Lines can be led through the middle of a robot's roll reducer, whose input shaft, with a 29 mm bore, spins at up to 2,250 rpm around them. A tube is needed to keep them off it. Taking the reducer's output face as datum, the tube is held in front by a recess 34 mm wide and 5 mm deep in the output shaft, turns with that shaft through ±150°, and passes back through the reducer to run in a 28 mm lip seal lying 71 to 75 mm behind the face; the lines need at least 22 mm, and 1,200 tubes go into a year's production.

Between a 29 mm spinning bore and 22 mm of lines there is room for only a thin tube. I choose 28 mm outside, which fits the seal and leaves 0.5 mm all round to the input shaft, and 24 mm inside, for a 2 mm wall.

Acetal slides well, so hoses do not chafe and a brief touch on the spinning bore does no harm. It turns cleanly from rod.

The collar is 34.09 mm, a light press in its 34 mm recess. It is 5 mm thick, so the reducer's face traps it. The tube is 81 mm long and ends 1 mm beyond the seal. A long outside chamfer there leads it through the seal lip, and the bore's edge is broken for the lines.

The model, in FreeCAD:

```python
"""Liner."""

import FreeCAD as App
import Part
from FreeCAD import Vector

RISE = 190  # axis 3 to axis 4
LEAD = 0.5  # lead-in chamfer of bores and spigots
ROLL_WAVE = dict(flange=(115, 9), out=(76, 21))
ROLL_SEAT = Vector(130, 0, RISE)
ROLL_UNIT = Vector(ROLL_SEAT.x - ROLL_WAVE["flange"][1], 0, RISE)
LINER_SEAL = (28, 37, 4)
SHAFT_FROM = ROLL_UNIT.x + ROLL_WAVE["out"][1]
LINER = dict(d=LINER_SEAL[0], bore=24, collar=(34, 5), end=66)


def liner_profile():
    """Keeps hoses off the fast input shaft; its collar is caught between the reducer and the output shaft."""
    (collar, thick), way, end = LINER["collar"], LINER["bore"] / 2, LINER["end"] - SHAFT_FROM
    radius = LINER["d"] / 2
    return [(way + LEAD, end), (radius - LEAD, end), (radius, end + 2 * LEAD), (radius, 0),
            (collar / 2 + 0.045, 0), (collar / 2 + 0.045, thick - LEAD), (collar / 2 - LEAD, thick),
            (way, thick), (way, end + LEAD)]


points = [Vector(r, 0, z) for r, z in liner_profile()]
profile = Part.Face(Part.makePolygon(points + points[:1]))

result = profile.revolve(Vector(0, 0, 0), Vector(0, 0, 1), 360)
Part.show(result)
```
